Design the wheel on which a tracked mower rolls along the inside of its rubber track.

The axle's centre is 66 mm above the track's running face, which is 88 mm wide. Two rows of guide horns stand on it, 26 mm high, and their outer faces are 50 mm apart. The wheel must straddle them and keep the track in line.

It turns on two sealed 6204 bearings (20 × 47 × 14 mm) on a fixed 20 mm axle. The bearings' outer faces are 71.4 mm apart, with a spacer 26.9 mm across between their inner rings.

Worst loads are 2,700 N across the axle, when the machine rears up on two wheels and the track's tension adds to its weight, and 530 N sideways from the horns on a 40 degree bank. It runs in grit and water. We use 2,400 a year.

The horns settle the shape: two rims with a deep waist between them. The waist is 54 mm wide, which clears the horns by 2 mm a side, and 60 mm across, which leaves 10 mm over their tips. The rims are 132 mm across and 13 mm wide each, inside the running face. Their edges have a 2 mm chamfer on both sides, since sharp ones toward the waist would cut into the rubber at the horns' roots.

I turn it from C45 bar in two set-ups. A casting would need a pattern, and its seats would still have to be turned.

The outer rings turn under a steady load, so their seats are bored to N7, 46.98 mm, to stop them creeping. Between the seats a 28 mm bore keeps the loose spacer in line for the axle.

Dishes 4.3 mm deep set the bearings at 71.4 mm and leave a web of 8.7 mm. The side load bends it by 530 × 36 = 19 N m, or about 25 MPa over a strip 60 mm wide. The wheel weighs about 2.7 kg.

The part in build123d (millimetres):

```python
"""Road roller. The origin is the wheel's middle, and z runs along the axle."""

import math
from functools import cache
from build123d import *

EDGE = 0.5  # chamfer of turned edges
WHEEL_BEARING = (20, 47, 14, 28.6)  # 6204: bore, outside, width, inner ring
CARRIER_BEARING = (10, 26, 8, 15.1)  # 6000
SEAT_GRIP = {WHEEL_BEARING: 0.02, CARRIER_BEARING: 0.015}  # bearing seats are N7
ROLLER_D, ROLLER_W, ROLLER_WAIST_D, ROLLER_WAIST_W, ROLLER_RIM, ROLLER_DISH = 132, 80, 60, 54, 8, 4.3
WHEEL_BORE = 28
SEAT_SHOULDER, SEAT_RELIEF = 2.5, 0.8  # the shoulder meets the bearing's outer ring only


def outline(*corners):
    """A face through corners (x, y) or (x, y, radius)."""
    points = [Vector(c[0], c[1]) for c in corners]
    runs = []
    for k, corner in enumerate(corners):
        here, radius = points[k], corner[2] if len(corner) > 2 else 0
        back, on = (points[k - 1] - here).normalized(), (points[(k + 1) % len(points)] - here).normalized()
        half = math.acos(max(-1, min(1, back.dot(on)))) / 2
        reach = radius / math.tan(half)
        runs.append((here + back * reach, here + (back + on).normalized() * (radius / math.sin(half) - radius), here + on * reach) if radius else (here,))
    edges = []
    for run, following in zip(runs, runs[1:] + runs[:1]):
        if len(run) == 3:
            edges.append(Edge.make_three_point_arc(*run))
        if (following[0] - run[-1]).length > 1e-6:
            edges.append(Edge.make_line(run[-1], following[0]))
    face = Face(Wire(edges))
    return face if face.normal_at().Z > 0 else -face


def wheel_bore(width, dish, dish_d, bearing, bore):
    """Half the section of what is bored out of a wheel: a dish, a bearing seat and its relief on each side."""
    face, seat = width / 2, (bearing[1] - SEAT_GRIP[bearing]) / 2
    floor, relief = face - dish - bearing[2], bearing[1] / 2 - SEAT_SHOULDER
    return [(bore / 2, floor - SEAT_RELIEF), (relief, floor - SEAT_RELIEF), (relief, floor), (seat, floor), (seat, face - dish - EDGE), (seat + EDGE, face - dish),
            (dish_d / 2 - dish, face - dish), (dish_d / 2, face)]


def road_roller_profile():
    r, face = ROLLER_D / 2, ROLLER_W / 2
    return wheel_bore(ROLLER_W, ROLLER_DISH, ROLLER_D - 2 * ROLLER_RIM, WHEEL_BEARING, WHEEL_BORE), [(r - 2, face), (r, face - 2), (r, ROLLER_WAIST_W / 2 + 2), (r - 2, ROLLER_WAIST_W / 2), (ROLLER_WAIST_D / 2, ROLLER_WAIST_W / 2)]


def wheel(inside, outside):
    """A wheel that is alike on both sides."""
    half = inside + outside
    with BuildPart() as part:
        with BuildSketch(Plane.XZ):
            add(outline(*half, *[(r, -z) for r, z in half[::-1]]))
        revolve(axis=Axis.Z)
    return part.part


@cache
def make_road_roller():
    return wheel(*road_roller_profile())


result = make_road_roller()
```
